- Presses a hinged arm down, so that its probe follows a pipe.
- Datum: the face of the leg that carries the pivot; distances run along the pivot.
- Fixed cup: floor at 5 mm, stepped to 3.5 where the wire enters. Moving cup, on the arm: floor at 24.4. Both are bored 15.4 and have a 9.4 mm arbor in the middle.
- Each floor has a 2.3 mm hole at radius 6.3, along the axis. The fixed one opens at 0, the other at 28.
- With the arm 11° below level, the arm's hole stands 56° clockwise of the fixed one, seen from the arm. Lifting turns it anticlockwise.
- Torque there: 0.6 N m or a little more. Fitting winds the spring by 76° to that point. The arm can rise 15° further and fall 35°.
- Permanently wet.
- 60 a year.

Lifting must tighten the coil, and seen from the arm it turns anticlockwise, so the helix is right-handed. I coil it from 2 mm stainless 301 wire.

With the arm 11° below level, the mean diameter is 12.2 mm. That leaves 0.4 mm to the arbors and 0.6 to the cups. The holes call for just under eight turns; less what the end bends take up, 7.66 remain. At a pitch of 2.05 they fit between the floors. The rate is 190,000 × 2⁴ / (64 × 12.2 × 7.66) = 508 N mm per radian, or 8.9 a degree, so 76° gives 0.67 N m. At the upper stop it is 0.81 N m and about 1,170 MPa, with the coil's curvature counted.

The program draws the spring free, as it is coiled. Coiled to its fitted shape, already wound by those 76°, it would not press at all with the arm 11° below level. So it has 7.66 − 76/360 = 7.45 turns, 12.55 mm mean diameter and a pitch of 2.11, with the arm's leg 56 + 76 = 132° clockwise of the fixed one, seen from the arm. That still leaves 0.4 mm to the cups, and winding brings it to 12.2 mm. Free, its legs stand 0.15 mm further out than when wound, which the play in their holes takes up.

Each end turns 15° inward before it bends to run along the axis, which keeps the legs inside the cups. The bends have an inside radius of one wire. Chamfered tips find the holes.

CAD program (CadQuery, mm):

```python
"""Right-hand spring, drawn free, as it is coiled. Fitting winds it by 76 degrees, with the arm 11 degrees below level.
Coil about Z from z = 0, with a leg along Z at each end. z = 0 lies 6.2 from the brief's datum face, and Z points to the arm."""

import math
import cadquery as cq

WHEEL_D = 44
COLLAR_SCREW = 45
COIL_WIRE = 2
COIL_R = 6.275  # free; winding brings it to 6.1
COIL_PITCH = 2.11  # free; 2.05 when wound
COIL_BEND = 3
COIL_LEG = 3
COIL_WIND = 76  # degrees, from the free shape to the arm's pose on flat steel
COIL_TUCK = 15  # degrees that the wire turns inward before each leg's bend, so that the legs stay inside the cups
COIL_TIP = 0.4
ARM_L = 52
COIL_REACH = COIL_BEND * (1 - COIL_PITCH / math.hypot(COIL_PITCH, 2 * math.pi * COIL_R))  # of a leg's bend, seen along the axis
COIL_LEG_AT = (
    cq.Location((COIL_R - COIL_BEND, 0, 0), (0, 0, 1), COIL_TUCK) * cq.Location((COIL_BEND, COIL_REACH, 0))
).toTuple()[0]
COIL_LAG = math.degrees(math.atan2(COIL_LEG_AT[1], COIL_LEG_AT[0]))
SWIVEL_Z = 12
ARM_POSE = math.degrees(math.asin((WHEEL_D / 2 - SWIVEL_Z) / ARM_L))  # on flat steel; on a pipe the arms hang lower
COIL_TURNS = 8 - (COLLAR_SCREW + ARM_POSE + COIL_WIND + 2 * COIL_LAG) / 360  # free: the arm's leg stands short of its fitted place by the wind
Z = cq.Vector(0, 0, 1)


def polar(r, angle):
    return r * math.cos(math.radians(angle)), r * math.sin(math.radians(angle))


coil = cq.Wire.makeHelix(COIL_PITCH, COIL_TURNS * COIL_PITCH, COIL_R).Edges()[0]
edges = [coil]
ahead, inward = polar(1, COIL_TUCK)
for at, along, way in (
    (coil.startPoint(), coil.tangentAt(0) * -1, -1),
    (coil.endPoint(), coil.tangentAt(1), 1),
):
    for toward in (along * ahead - cq.Vector(at.x, at.y, 0).normalized() * inward, Z * way):
        tip = at + (along + toward) * (COIL_BEND * math.tan(along.getAngle(toward) / 2))
        edges.append(cq.Edge.makeTangentArc(at, along, tip))
        at, along = tip, toward
    edges.append(cq.Edge.makeLine(at, at + along * COIL_LEG))
path = cq.Wire.assembleEdges(edges)
start = min((v.Center() for v in path.Vertices()), key=lambda p: p.z)

result = (
    cq.Workplane("XY", origin=start.toTuple())
    .circle(COIL_WIRE / 2)
    .sweep(path, transition="transformed")
    .faces("|Z")
    .edges()
    .chamfer(COIL_TIP)
)
```
